A leak-sensing cord runs round the top of our cold plate, held by small clips. I need the fixing point for one clip; there are four on a plate, 80,000 a year.

The clip is held by an M2.5 screw that reaches up to 4 mm in, and it should sit 3 mm above the plate's top face. Call that face zero. Beneath it are 2 mm of copper cover with a 5.2 mm hole, then a copper body with a 5.2 mm socket whose floor is at -4 mm. Cover and body are joined in a vacuum furnace near 800 C, and no steel may go in with them. The load is only a finger's tug on the cord. Coolant flows elsewhere under the cover, so the hole must not open downwards.

A plain copper stud can go through the furnace with the plate and be brazed into the body's socket. It is 5 mm in diameter, leaving 0.1 mm all round for filler, and 7 mm long: 4 mm sunk and 3 mm standing.

At 80,000 a year it is cold headed from wire, so it has no undercut, only a 0.6 mm chamfer at the top.

The M2.5 hole is drilled and tapped after brazing, which keeps filler out of the thread. It has 4.5 mm of thread for the 4 mm screw. The drill goes 5.5 mm deep, and its point ends about 0.9 mm above the stud's foot, so the hole stays blind. Round the thread 1.25 mm of copper remains, ample for a tug on a cord.

The model, in OpenSCAD:

```openscad
// Boss. Passes through the cover, whose top is z = 0, into the body.

$fn = 96;

BOSS_D = 5;
BOSS_H = 3;
BOSS_CHAMFER = 0.6;
BOSS_SUNK = 4;
BOSS_HOLE = [2.5, 4.5, 2.05, 5.5];  // a blind hole is [diameter, depth, drill, drilled depth]
DRILL_POINT = tan(90 - 118 / 2);
eps = 0.01;

// A tapped hole from z = 0 down, with the drilled hole and its point beyond.
module blind_hole(d, depth, drill_d, drill_depth) {
    rotate_extrude()
        polygon([
            [0, eps], [0, -drill_depth - drill_d / 2 * DRILL_POINT], [drill_d / 2, -drill_depth],
            [drill_d / 2, -depth], [d / 2, -depth], [d / 2, eps]
        ]);
}

module boss() {
    difference() {
        rotate_extrude()
            polygon([
                [0, -BOSS_SUNK], [BOSS_D / 2, -BOSS_SUNK], [BOSS_D / 2, BOSS_H - BOSS_CHAMFER],
                [BOSS_D / 2 - BOSS_CHAMFER, BOSS_H], [0, BOSS_H]
            ]);
        translate([0, 0, BOSS_H])
            blind_hole(BOSS_HOLE[0], BOSS_HOLE[1], BOSS_HOLE[2], BOSS_HOLE[3]);  // M2.5, for a leak cord's clip
    }
}

boss();
```
